An oil-filled tank surrounds this end plate of a vacuum pump's second stage. 3,000 a year.

Datum: rotor axis, stage face; x across, y up, z outward, mm.
- Journal: bronze bush 16 x 22 x 16, then shaft seal 16 x 30 x 7.
- Oil enters only through a nozzle pressed into the outer face at (0, −26), shank 6 x 8. It feeds the bush, a gallery of 4.5 at (0, −48) and, metered, the stage.
- Oil riser's plug: M5 x 6 set screw, from below (y −59) at x 0, z 8. It keeps tank oil from bypassing the nozzle.
- Nozzle's shut-off arm: M4 pivot at (−22, −23.5), 4 mm stop pin at (21.2, −13.3).
- Ballast air: M10 x 1 tube with fibre ring 10 x 14 x 1, on the top (y 41) at x 27, z 9. A ball beneath it rests on a spring 4.5 across. Air joins the gas being compressed, at +x between rotor (64) and bore (74, centred 5 lower).
- Splash guard: M4 on top, x −25 and −1, z 19.
- M6 ties: (±37, 20), (±36, −41). Stator dowels, 6: (±37, −30).

Bush and seal stand in line, so the plate is 24 mm thick: the bush sunk 0.3 mm, 16 mm of bush, 0.2 mm of space and a seal seat 7.5 mm deep. The seal matters because tank oil could otherwise creep past the bush and bypass the nozzle.

It is sand cast iron, ground on the stage face, which needs only a film of sealant against the stator and of oil against the rotor.

Behind the nozzle a 3 mm hole runs straight through to the stage face. On its way it crosses a riser that joins bush and gallery, so one drilling feeds everything. At the face a groove 1.5 mm wide and 0.6 mm deep meters the stage's oil.

Ballast air comes down past the ball into a 5 mm spring bore, then through a 3 mm hole. A 2 mm port at (27, 18.5) lets it into the narrow gap between rotor and bore.

The dowel holes are 6.01 mm, reamed together with the stator once the plate is centred on its journal.

The part in CadQuery (millimetres):

```python
"""Rear cover."""

import cadquery as cq

PITCH = {3: 0.5, 4: 0.7, 5: 0.8, 6: 1, 10: 1, 12: 1.5, 16: 1.5, 22: 1.5}
VALVE_TAP = (9.5, 12)
BALLAST_TAP = (14, 16)
RISER_TAP = 7.5
CLEAR = {3: 3.4, 4: 4.5, 5: 5.5, 6: 6.6}
BALLAST = (121, 27)
BALLAST_D = 14
FRONT_T, FIRST_L, CENTRE_T, SECOND_L, REAR_T = 16, 50, 26, 20, 24
CENTRE_X = FRONT_T + FIRST_L
SECOND_X = CENTRE_X + CENTRE_T
REAR_X = SECOND_X + SECOND_L
CORE_END = REAR_X + REAR_T
CORE_HALF, CORE_TOP, CORE_BOTTOM, IRON_STOCK = 44, 41, -49, 2
TIES = [(-37, 20), (37, 20), (36, -41), (-36, -41)]
DOWELS = [(-37, -30), (37, -30)]
DOWEL_D = 6
PIN_GRIP = 0.01
DOWEL_SLIP = DOWEL_D + 0.01
KEEL_W = 14
KEEL_Y = -59
GALLERY = (0, -48)
GALLERY_D = 4.5
RISER_Z = 8
GALLERY_END = RISER_Z + 3
BUSH_D, LIP_SEAL_D, LIP_SEAT = 22, 30, 7.5  # DIN 3760 seals 16 x 30 x 7
SUCTION = -1  # side of the sealing line
BALLAST_Z = BALLAST[0] - REAR_X
BALLAST_PORT_Y = 18.5
CHECK_DEEP = 20
CHECK_D, AIR_WAY, BALLAST_PORT = 5, (3, CORE_TOP - BALLAST_PORT_Y + 1.5), 2
OIL_WAY, METER_W, METER_R, METER_END, METER_DEEP = 3, 1.5, 45, (33.5, 5), 0.6
SHEET_T = 1
GUARD = (CORE_END - 5, -13)
GUARD_SCREWS = (-12, 12)
NOZZLE = (0, -26)
NOZZLE_SHANK = (6, 8)
LAND_Y = 3.6
HEAD_T = 1.5
KNUCKLE_R = 2.55
ARM_LIFT = 6
ARM_Y = NOZZLE[1] + LAND_Y + HEAD_T
PIVOT = (-22, ARM_Y - KNUCKLE_R)
STOP_PIN_D, STOP_REACH, REAMED = 4, 44, 9
STOP_PIN = (
    cq.Location((PIVOT[0], PIVOT[1], 0))
    * cq.Location((0, 0, 0), (0, 0, 1), ARM_LIFT)
    * cq.Location((STOP_REACH, KNUCKLE_R + SHEET_T + STOP_PIN_D / 2, 0))
).toTuple()[0]
RING_SEAT = (BALLAST_D + 0.5, 0.9)  # the ballast tube squeezes a fibre ring of 1 in it

OUTSIDE = cq.Workplane("XY", origin=(0, 0, REAR_T))
INSIDE = cq.Workplane("YX")  # places are (y, x)
TOP = cq.Workplane("ZX", origin=(0, CORE_TOP, 0))  # places are (z, x)
KEEL = cq.Workplane("XZ", origin=(0, KEEL_Y, 0))


def bore(body, face, places, d, depth):
    return body.copyWorkplane(face).pushPoints(places).hole(d, depth)


def tapped(body, face, places, d, depth, drilled):
    body = bore(body, face, places, d, depth)
    return bore(body, face, places, d - PITCH[d], drilled)


def reamed(body, face, places, d, grip=0):
    body = bore(body, face, places, d - grip, REAMED)
    return bore(body, face, places, d - 0.2, REAMED + 1)


def iron_block(thickness):
    """A plate of the core as cast, parted in the middle, with stock on both faces and on top."""
    top = CORE_TOP + IRON_STOCK
    half_keel = KEEL_W / 2
    return (
        cq.Workplane("XY", origin=(0, 0, thickness / 2))
        .moveTo(3 - half_keel, KEEL_Y)
        .lineTo(half_keel - 3, KEEL_Y)
        .tangentArcPoint((3, 3))
        .lineTo(half_keel, CORE_BOTTOM - 3)
        .tangentArcPoint((3, 3))
        .lineTo(CORE_HALF - 8, CORE_BOTTOM)
        .tangentArcPoint((8, 8))
        .lineTo(CORE_HALF, top - 3)
        .tangentArcPoint((-3, 3))
        .lineTo(3 - CORE_HALF, top)
        .tangentArcPoint((-3, -3))
        .lineTo(-CORE_HALF, CORE_BOTTOM + 8)
        .tangentArcPoint((8, -8))
        .lineTo(-half_keel - 3, CORE_BOTTOM)
        .tangentArcPoint((3, -3))
        .lineTo(-half_keel, KEEL_Y + 3)
        .tangentArcPoint((3, -3))
        .close()
        .extrude(thickness / 2 + IRON_STOCK, taper=1)
        .mirror("XY", (0, 0, thickness / 2), union=True)
    )


def core_plate(thickness):
    envelope = cq.Workplane("XY").box(4 * CORE_HALF, 4 * CORE_HALF, thickness, centered=(True, False, False))
    return iron_block(thickness).intersect(envelope.translate((0, CORE_TOP - 4 * CORE_HALF, 0)))


cover = core_plate(REAR_T)

# shaft bore with its lead-in, and the seat of the lip seal
cover = cover.copyWorkplane(INSIDE).pushPoints([(0, 0)]).cskHole(BUSH_D, BUSH_D + 1, 90)
cover = cover.copyWorkplane(OUTSIDE).pushPoints([(0, 0)]).cskHole(LIP_SEAL_D, LIP_SEAL_D + 1, 90, LIP_SEAT)

cover = tapped(cover, KEEL, [(0, RISER_Z)], 5, RISER_TAP, -KEEL_Y)
cover = bore(cover, OUTSIDE, TIES, CLEAR[6], REAR_T)
cover = bore(cover, OUTSIDE, DOWELS, DOWEL_SLIP, REAR_T)
cover = bore(cover, INSIDE, [(GALLERY[1], GALLERY[0])], GALLERY_D, GALLERY_END)

# oil nozzle and its metering groove
cover = reamed(cover, OUTSIDE, [NOZZLE], NOZZLE_SHANK[0])
cover = bore(cover, OUTSIDE, [NOZZLE], OIL_WAY, REAR_T)
meter_groove = (
    cq.Workplane("XY")
    .moveTo(SUCTION * METER_END[0], METER_END[1])
    .radiusArc(NOZZLE, -METER_R)
    .offset2D(METER_W / 2)
    .extrude(METER_DEEP)
)
cover = cover.cut(meter_groove)

# valve arm pivot and stop pin
cover = tapped(cover, OUTSIDE, [PIVOT], 4, *VALVE_TAP)
cover = reamed(cover, OUTSIDE, [STOP_PIN[:2]], STOP_PIN_D, PIN_GRIP)

# guard screws
cover = tapped(cover, TOP, [(GUARD[0] - REAR_X, GUARD[1] + y) for y in GUARD_SCREWS], 4, *VALVE_TAP)

# gas ballast
ballast = [(BALLAST_Z, BALLAST[1])]
cover = tapped(cover, TOP, ballast, 10, *BALLAST_TAP)
cover = bore(cover, TOP, ballast, *RING_SEAT)
cover = bore(cover, TOP, ballast, CHECK_D, CHECK_DEEP)
cover = bore(cover, TOP, ballast, *AIR_WAY)
cover = bore(cover, INSIDE, [(BALLAST_PORT_Y, BALLAST[1])], BALLAST_PORT, BALLAST_Z)

result = cover
```
